This cam brakes a rope descender. Datum: pivot axis on the cam's rear face, handle squeezed; x right, y up, z forward.

It rocks 36° clockwise on an 11.92 mm bronze bushing. Rope of 9 to 13 mm passes under it, with 1,500 N on the left and 800 N on the right, and is pinched against a 10 mm steel pin at (-7.3, 36.1). That gap must exceed 13 mm now and be 1 to 5 mm after the travel. Pinch: up to 3.1 kN.

The handle lies on the rear face and drives it with 40 Nm, by a 6 mm dowel at (-18.5, -6.0) and an M5 screw at (6.7, -16.7). A return spring, 22.3 mm outside, 19.7 inside and 6.6 high, sits in from the rear; its 1.3 mm leg runs forward at radius 10.8, 106°. In front, a fixed 22 mm washer fills z = 13.25 to 14.75, where the front plate begins. Wet grit; 20,000 a year.

Rope would soon cut a soft cam, and a solid steel one would be heavy. I cast it in 304 by the lost-wax process, hollow, with a 2 mm rim, ribs and a 2.5 mm web that carries pinch and hand force to the hub.

The body is 14.5 mm wide and has a radius of 23.5 mm about a centre at (-2.1, -3.6). A flat top ends at the left in a nose of R 5. The gap to the steel pin is 14.3 mm at rest and 2.3 mm after 36°. The rope groove has a radius of 9 mm and is 1.8 mm deep.

At the rear a ring-shaped recess, 16.5 to 24.5 mm in diameter and 7.25 deep, takes the spring; a 2.5 mm hole takes its leg. Where the recess passes under the flat top, it thins the rim to 1.35 mm. At the front, a 23.5 mm recess clears the washer.

The 12 mm bore and the dowel's seat are reamed, and the screw hole is tapped. The metal beside the hub is closest to its limit, so samples must prove it.

CAD program (FreeCAD, mm):

```python
"""Cam."""

import FreeCAD as App
import Part
from FreeCAD import Vector
from math import acos, cos, degrees, hypot, radians, sin

CAM_BORE = 12
WASHER = (8.4, 22, 1.5)  # NF E25-514 L M8: bore, outside, thickness; backs the front plate at its pivot
DOWEL_D, DOWEL_FIT = 6, 0.02  # m6 pins in seats reamed that much under size
LEG_HOLE = 2.5
CAM_W, CAM_CENTRE, CAM_R, CAM_WALL, CAM_EDGE = 14.5, Vector(-2.1, -3.6, 0), 23.5, 2, 0.8
CAM_TOP, CAM_TOP_ANGLE, NOSE_R, HEEL_R = 13.6, 15, 5, 4  # the nose pinches the rope
CAM_GROOVE_R, CAM_GROOVE_DEPTH, GROOVE_ARC, GROOVE_HEEL = 9, 1.8, (188, 203), (8, 44)  # rope groove
RIB_W, RIB_ANGLES, CAST_R = 2, (-15, -115), 0.6
WEB, WEB_ANGLE = 2.5, 75  # from this spoke round to the first rib; carries pinch and hand force to the hub
HUB_D, BOSS_W, ARBOR_D, RECESS_D, RECESS_DEPTH, WASHER_RECESS = 17.5, 11, 16.5, 24.5, CAM_W / 2, 23.5
TRAVEL = 36  # to the stop, 7 short of dead centre; rope of 13 to 9 mm stops the cam at about 22 to 30 degrees
STOP_R = 19.5
STOP_ANGLE = 180 + TRAVEL / 2
SCREW_R = 18
SCREW_ANGLE = -68
SCREW_D = 5
TAP_LEAD = 5.6
CAM_COIL_R = 10.5
CAM_LEG_R = 2.4
CAM_LEG_ANGLE = 106


def polar(r, angle, about=Vector(0, 0, 0)):
    return about + Vector(r * cos(radians(angle)), r * sin(radians(angle)), 0)


STOP, SCREW = polar(STOP_R, STOP_ANGLE), polar(SCREW_R, SCREW_ANGLE)
LEG_R = hypot(CAM_COIL_R, CAM_LEG_R)
DOWEL_SEAT = DOWEL_D - DOWEL_FIT


def is_upright(edge):
    return abs(edge.tangentAt(edge.FirstParameter).z) > 0.99


def upright_edges(shape):
    return [edge for edge in shape.Edges if is_upright(edge)]


def cam_outline(inset=0):
    """The cam's outline, extruded to its full width."""
    x, y = CAM_CENTRE.x, CAM_CENTRE.y
    r, top = CAM_R - inset, CAM_TOP - inset
    s, c = sin(radians(CAM_TOP_ANGLE)), cos(radians(CAM_TOP_ANGLE))
    nose = Vector(x - r, (top - (x - r) * s) / c, 0)
    heel = polar(r, 90 - CAM_TOP_ANGLE - degrees(acos((top - x * s - y * c) / r)), CAM_CENTRE)
    side = Vector(x - r, y, 0)
    wire = Part.Wire([
        Part.LineSegment(nose, heel).toShape(),
        Part.Arc(heel, Vector(x, y - r, 0), side).toShape(),
        Part.LineSegment(side, nose).toShape(),
    ])
    outline = Part.Face(wire).extrude(Vector(0, 0, CAM_W))
    nose_edge = max(upright_edges(outline), key=lambda edge: edge.CenterOfMass.y)
    outline = outline.makeFillet(NOSE_R - inset, [nose_edge])
    heel_edge = max(upright_edges(outline), key=lambda edge: edge.CenterOfMass.x)
    return outline.makeFillet(HEEL_R - inset, [heel_edge])


def cam_groove(wall=0):
    """The rope's way round under the cam, running out below the nose and over the heel; with a wall, the metal behind it too."""
    centre = CAM_CENTRE + Vector(0, 0, CAM_W / 2)
    r = CAM_R - CAM_GROOVE_DEPTH + CAM_GROOVE_R
    start, sweep = GROOVE_ARC
    heel = start + sweep
    heel_r = CAM_GROOVE_R + GROOVE_HEEL[0]
    heel_centre = polar(r - heel_r, heel, centre)
    run_in = polar(-CAM_R, start + 90, polar(r, start, centre))
    path = Part.Wire([
        Part.LineSegment(run_in, polar(r, start, centre)).toShape(),
        Part.Arc(
            polar(r, start, centre),
            polar(r, start + sweep / 2, centre),
            polar(r, heel, centre),
        ).toShape(),
        Part.Arc(
            polar(r, heel, centre),
            polar(heel_r, heel + GROOVE_HEEL[1] / 2, heel_centre),
            polar(heel_r, heel + GROOVE_HEEL[1], heel_centre),
        ).toShape(),
    ])
    section = Part.makeCircle(CAM_GROOVE_R + wall)
    section.Placement = App.Placement(run_in, App.Rotation(start + 90, 90, 0))
    return path.makePipeShell([Part.Wire([section])], True, False)


def spoke(angle, width, height):
    """A bar from the cam's axis outwards."""
    bar = Part.makeBox(2 * CAM_R, width, height, Vector(0, -width / 2, 0))
    return bar.rotated(Vector(0, 0, 0), Vector(0, 0, 1), angle)


def cam_windows():
    """The hollows between the cam's rim, hub, ribs and web."""
    # the hub's seam lies inside the widest spoke
    hub = Part.makeCylinder(HUB_D / 2, CAM_W).rotated(Vector(0, 0, 0), Vector(0, 0, 1), WEB_ANGLE)
    windows = cam_outline(CAM_WALL).cut(hub)
    for angle, width in [(WEB_ANGLE, 2 * RIB_W), *((angle, RIB_W) for angle in RIB_ANGLES)]:
        windows = windows.cut(spoke(angle, width, CAM_W))
    windows = windows.makeFillet(CAST_R, upright_edges(windows)).cut(cam_groove(CAM_WALL))

    corners = [Vector(0, 0, 0), *[polar(2 * CAM_R, a) for a in (WEB_ANGLE, 150, 225, 290, RIB_ANGLES[0])]]
    sector = Part.Face(Part.makePolygon(corners + corners[:1]))
    web = sector.extrude(Vector(0, 0, WEB)).translated(Vector(0, 0, RECESS_DEPTH))

    # behind the web: a wall round the spring, and the bosses where the handle drives
    behind = (
        sector.extrude(Vector(0, 0, RECESS_DEPTH))
        .common(Part.makeCylinder(RECESS_D / 2 + CAM_WALL, RECESS_DEPTH))
        .fuse(spoke(STOP_ANGLE, BOSS_W, RECESS_DEPTH))
        .fuse(spoke(SCREW_ANGLE, BOSS_W, RECESS_DEPTH))
        .fuse(spoke(CAM_LEG_ANGLE, 4 * CAM_WALL, RECESS_DEPTH))  # the wall runs into the rim without a cusp
    )
    return windows.cut(web).cut(behind)


def cam_casting():
    # recess for the spring
    recess = Part.makeCylinder(RECESS_D / 2, RECESS_DEPTH).cut(Part.makeCylinder(ARBOR_D / 2, RECESS_DEPTH))
    washer = Part.makeCylinder(WASHER_RECESS / 2, WASHER[2], Vector(0, 0, CAM_W - WASHER[2]))
    leg = Part.makeCylinder(LEG_HOLE / 2, CAM_W, polar(LEG_R, CAM_LEG_ANGLE))
    outline = cam_outline()
    return (
        outline.makeFillet(CAM_EDGE, [edge for edge in outline.Edges if not is_upright(edge)])
        .cut(cam_groove())
        .cut(cam_windows())
        .cut(recess)
        .cut(washer)
        .cut(leg)
    )


cam = (
    cam_casting()
    .cut(Part.makeCylinder(CAM_BORE / 2, CAM_W))
    .cut(Part.makeCylinder(DOWEL_SEAT / 2, CAM_W, STOP))
    .cut(Part.makeCylinder(SCREW_D / 2, CAM_W, SCREW))
    .cut(Part.makeCone(TAP_LEAD / 2, 0, TAP_LEAD / 2, SCREW))
    .removeSplitter()
)

result = cam
Part.show(result)
```
